- Holds a humanoid's shoulder drive square to the flat plate that forms its spine. One design should serve left and right.
- Datum: the drive's axis and the reducer's seat; the drive looks outward.
- Reducer: 74 mm body, 95 mm flange, twelve M3 screws on an 84 mm circle, the first at 15 degrees. The screws pass on into the motor housing behind this part, which should be clamped 12 mm behind the seat.
- Motor housing: 95 mm across for its first 16 mm, then 82 mm.
- Spine plate: parallel to the axis, 52 mm from it. It has 6.6 mm holes 42 mm to each side of the axis, 6 and 34 mm behind the seat. Midway between each two is a 4.02 mm hole for a locating pin.
- Peak drive torque: 75 N m.
- 20 a year.

The drive's face and the spine plate stand at a right angle, so the part is an angle. I mill it from one aluminium block in two set-ups; a bolted or welded corner would put that angle in doubt.

The upright is 12 mm thick, with a 74.04 mm bore for the reducer and twelve 3.4 mm holes. The foot reaches 42 mm back along the spine plate. It is hollowed to a 48.5 mm radius, which clears the motor's flange by 1 mm, and so becomes a solid block on each side of the motor.

Each block has two M6 threads, 12 mm deep, and a pin seat between them. One seat is 4 mm for a round dowel. The other is 5 mm for a diamond pin's shank, so hole pitch can't jam the joint. The peak torque pulls with 75 / 0.084 = 0.9 kN on one side, shared by two M6 screws. Turned half round, the same part fits the other shoulder.

The part in CadQuery (millimetres):

```python
"""Shoulder mount. An angle: its foot reaches along the spine plate on both sides of the motor."""

import cadquery as cq

CLEAR = {2: 2.4, 3: 3.4, 4: 4.5, 5: 5.5, 6: 6.6, 8: 9}  # clearance holes
LEAD_IN, FIT = 0.5, 0.04  # chamfers; the play of a pilot
DOWEL_D = 4
DOWEL_IN = 7
DIAMOND_SHANK = {4: 5, 12: 16}
PAIR_SEATS = (DOWEL_D, DIAMOND_SHANK[DOWEL_D])
SHOULDER_Y = 4
FLANGE, PCD, FLANGE_N, FLANGE_M, BODY = 95, 84, 12, 3, 74
FLANGE_START = 15
MOUNT_T, PILOT = 12, 2
BACK, OUT_Z = 37, 21
SPINE_Y = BACK + OUT_Z - PILOT
MOUNT_R = SPINE_Y - SHOULDER_Y
MOUNT_SCREW, MOUNT_FOOT, MOUNT_ROWS = 42, (42, 22), (6, 34)  # a shoulder mount stands on a foot, with two rows of screws


def drilled(at, points):
    """A half section (radius, depth), revolved about the hole's axis, which runs along +y from its mouth."""
    return cq.Workplane("XY", origin=at).polyline(points).close().revolve(360, (0, 0), (0, 1))


def tapped(at, d, depth):
    """A blind tapped hole, with the drill's room and point under the thread."""
    pitch = {3: 0.5, 4: 0.7, 5: 0.8, 6: 1}[d]
    r, deep = (d - pitch) / 2, depth + 2 * pitch
    return drilled(at, [(0, 0), (d / 2, 0), (d / 2, depth), (r, depth), (r, deep), (0, deep + 0.6 * r)])


def dowel_hole(at, d=DOWEL_D):
    """A blind reamed hole, with room and the drill's point under the dowel."""
    r, deep = d / 2, DOWEL_IN + 2
    return drilled(at, [(0, 0), (r, 0), (r, deep), (0, deep + 0.6 * r)])


deep, high = MOUNT_FOOT

# the plate, with the reducer's bore and screw holes. z = 0 is its seat
mount = (
    cq.Workplane("XY")
    .moveTo(MOUNT_R, 0)
    .threePointArc((0, MOUNT_R), (-MOUNT_R, 0))
    .lineTo(-MOUNT_R, -MOUNT_R)
    .lineTo(MOUNT_R, -MOUNT_R)
    .close()
    .extrude(-MOUNT_T)
    .faces(">Z")
    .workplane(origin=(0, 0, 0))
    .hole(BODY + FIT)
    .faces(">Z")
    .edges(cq.selectors.RadiusNthSelector(0))
    .chamfer(LEAD_IN)
    .faces(">Z")
    .workplane(origin=(0, 0, 0))
    .polarArray(PCD / 2, FLANGE_START, 360, FLANGE_N)
    .hole(CLEAR[FLANGE_M])
)

# the foot, hollowed around the flange
foot = (
    cq.Workplane("XY")
    .center(0, high / 2 - MOUNT_R)
    .rect(2 * MOUNT_R, high)
    .extrude(-deep)
    .cut(cq.Workplane("XY").circle(FLANGE / 2 + 1).extrude(-deep))
)
mount = mount.union(foot)

for x, seat in zip((-MOUNT_SCREW, MOUNT_SCREW), PAIR_SEATS):
    for row in MOUNT_ROWS:
        mount = mount.cut(tapped((x, -MOUNT_R, -row), 6, 12))
    mount = mount.cut(dowel_hole((x, -MOUNT_R, -sum(MOUNT_ROWS) / 2), seat))

result = mount
```
